The rear wheel of a robot's track is not driven. It moves fore and aft to tension the belt, and is then locked. This part carries the wheel's fixed axle on the outside of the hull's side plate.

Requirements, from the nominal wheel axis (aft and up) and from the plate's outer face:
- travel 6 mm forward and 8 mm aft;
- four M4 threads in the plate, at 31 and −29 mm aft, each 15 mm up and down;
- a steel axle with a 17.04 mm seat that ends 16 mm out, and a head 20 mm wide and 2 mm thick at its inner end;
- a pulling block that comes from behind through a notch in the plate and bears on this part's back, joined by two M3 screws 39.5 mm aft, 4 mm up and down;
- the wheel's bearing starts 18 mm out, and the wheel itself 17 mm out, with a recess 50 mm wide round the axle; the bolts are reached between its spokes, 24.5 to 55 mm from its axis;
- the belt's teeth pass 74 mm from the axis.

Loads are 900 N on the wheel, 39 mm out, and 600 N forward from the belt. It works in mud. 40 a year.

The part is a clamped slide with a long socket for the axle. I mill both from one piece of 6061-T6, since a joint between them would carry the whole wheel load.

The plate is 87.5 × 42 × 7 mm. Its four slots are 18 mm long and 4.2 mm wide, so a 4 mm bolt has 14 mm of travel. They are centred 30 mm from the axis; with the threads at 31 and −29, that gives exactly 6 mm forward and 8 mm aft.

The bolts lock by friction. At 2 kN each and a friction of 0.15 they would hold 1.2 kN, twice the belt's pull, but the 900 N on the wheel comes on top: together 1.08 kN if it points up, and 1.5 kN if it points forward. So they must be tightened to 3 kN each, which holds 1.8 kN.

The boss is 28 mm wide and stands 17.5 mm from the plate, 0.5 mm short of the bearing. It grips the axle over 13.4 mm, from the bore's lead-in to the end of the axle's seat. A recess of 22 × 2.2 mm at the back takes the axle's head, so it can't pull out or drag on the hull. The block's screws are countersunk.

The part in FreeCAD (millimetres):

```python
"""Idler holder."""

import FreeCAD as App
import Part
from FreeCAD import Vector

SLIDE_ENDS, SLIDE_W, SLIDE_T, SLIDE_AHEAD, SLIDE_BACK, SLIDE_BOSS_D, SLIDE_BOSS_H = (-43, 44.5), 42, 7, 6, 8, 28, 17.5
SLOTS = [(x, y) for x in (-30, 30) for y in (-15, 15)]  # over the whole travel a key reaches the bolts between the spokes
TENSION_LUG_AT = 39.5
TENSION_LUG_HOLES = (-4, 4)
STUB_D = 17
STUB_HEAD_T = 2
CLEARANCE = {3: 3.4, 4: 4.5, 5: 5.5}
SUNK_HEAD = {3: 6.72, 4: 8.96, 5: 11.2}
EDGE = 0.4  # lead-in chamfer
UP = Vector(0, 0, 1)
DOWN = Vector(0, 0, -1)


def at_height(points, z):
    return [Vector(x, y, z) for x, y in points]


def drilled(shape, places, d, depth, direction=DOWN):
    return shape.cut([Part.makeCylinder(d / 2, depth, p, direction) for p in places])


def countersunk(shape, places, m, depth):
    shape = drilled(shape, places, CLEARANCE[m], depth)
    sink = (SUNK_HEAD[m] - CLEARANCE[m]) / 2
    return shape.cut([Part.makeCone(SUNK_HEAD[m] / 2, CLEARANCE[m] / 2, sink, p, DOWN) for p in places])


def seat(shape, places, d, depth, direction=DOWN):
    """A bore with a lead-in."""
    shape = drilled(shape, places, d, depth, direction)
    return shape.cut([Part.makeCone(d / 2 + EDGE, d / 2, EDGE, p, direction) for p in places])


def slot(x, y, length, width, height):
    """A slot along x, by its overall length."""
    r = width / 2
    a = length / 2 - r
    wire = Part.Wire([
        Part.LineSegment(Vector(x - a, y - r, 0), Vector(x + a, y - r, 0)).toShape(),
        Part.Arc(Vector(x + a, y - r, 0), Vector(x + a + r, y, 0), Vector(x + a, y + r, 0)).toShape(),
        Part.LineSegment(Vector(x + a, y + r, 0), Vector(x - a, y + r, 0)).toShape(),
        Part.Arc(Vector(x - a, y + r, 0), Vector(x - a - r, y, 0), Vector(x - a, y - r, 0)).toShape(),
    ])
    return Part.Face(wire).extrude(Vector(0, 0, height))


SLOT_L = SLIDE_AHEAD + SLIDE_BACK + 4
SLOT_W = 4.2
SLIDE_R = 3
STUB_RECESS_D = 22
LUG_HOLES = [(TENSION_LUG_AT, z) for z in TENSION_LUG_HOLES]


def slide_plate():
    x0, x1 = SLIDE_ENDS
    plate = Part.makeBox(x1 - x0, SLIDE_W, SLIDE_T, Vector(x0, -SLIDE_W / 2, 0))
    corners = [e for e in plate.Edges if e.BoundBox.ZLength > SLIDE_T / 2]
    return plate.makeFillet(SLIDE_R, corners)


holder = slide_plate().cut([slot(x, y, SLOT_L, SLOT_W, SLIDE_T) for x, y in SLOTS])
holder = holder.fuse(Part.makeCylinder(SLIDE_BOSS_D / 2, SLIDE_BOSS_H)).removeSplitter()
holder = drilled(holder, at_height([(0, 0)], 0), STUB_RECESS_D, STUB_HEAD_T + 0.2, UP)
holder = seat(holder, at_height([(0, 0)], STUB_HEAD_T + 0.2), STUB_D, SLIDE_BOSS_H, UP)
holder = countersunk(holder, at_height(LUG_HOLES, SLIDE_T), 3, SLIDE_T)

result = holder.removeSplitter()
Part.show(result)
```
